- A clear window in the nose of an outdoor sweeping robot. A stereo depth camera looks out through it from 11 mm behind.
- It sits in a plastic frame with a rebate 125 × 71 mm, corner radius 6, 9 mm deep. The opening behind the rebate is 116 × 62 mm.
- It must keep water out and stay below the frame's front edge.
- Hosing down: allow 10 kPa. Temperature swings of 35 K.
- 150 a year.

A flat, clear sheet is all the camera needs, so this is laser-cut from 3 mm acrylic.

At 123 × 69 mm it leaves 1 mm all round in the rebate. Acrylic grows about 0.3 mm over that length in 35 K, so it cannot jam. It overlaps the ledge by 3.5 mm on every side, which is the bonding face. The corners have radius 5 to clear the rebate's 6.

Taken as a strip spanning 62 mm, it sees 0.75 × 0.01 × 62² / 3² = 3 MPa when hosed, very little for acrylic. The thickness also leaves the face about 6 mm behind the frame's edge, out of the way of knocks.

The model, in build123d:

```python
"""Window pane."""

from build123d import *

WINDOW_W = 130
WINDOW_H = 76


def outline(corners, radius=0):
    """A face through corners (x, y) or (x, y, radius)."""
    turn = sum(a[0] * b[1] - b[0] * a[1] for a, b in zip(corners, [*corners[1:], corners[0]]))
    with BuildSketch(mode=Mode.PRIVATE) as face:
        Polygon(*[c[:2] for c in corners[::1 if turn > 0 else -1]], align=None)
        for c in corners:
            if r := c[2] if len(c) > 2 else radius:
                fillet(face.vertices().sort_by_distance((*c[:2], 0))[0], r)
    return face.sketch.face()


def slab(face, start, end, plane=Plane.XY, mode=Mode.ADD):
    """Extrudes a face between two heights over a plane."""
    extrude(plane.offset(start) * face, amount=end - start, dir=plane.z_dir, mode=mode)


def rect(x0, x1, y0, y1, radius=0):
    return outline([(x0, y0), (x1, y0), (x1, y1), (x0, y1)], radius)


def pad(w, h, radius=0):
    return rect(-w / 2, w / 2, -h / 2, h / 2, radius)


with BuildPart() as pane:
    slab(pad(WINDOW_W - 7, WINDOW_H - 7, 5), 0, 3)

result = pane.part
```
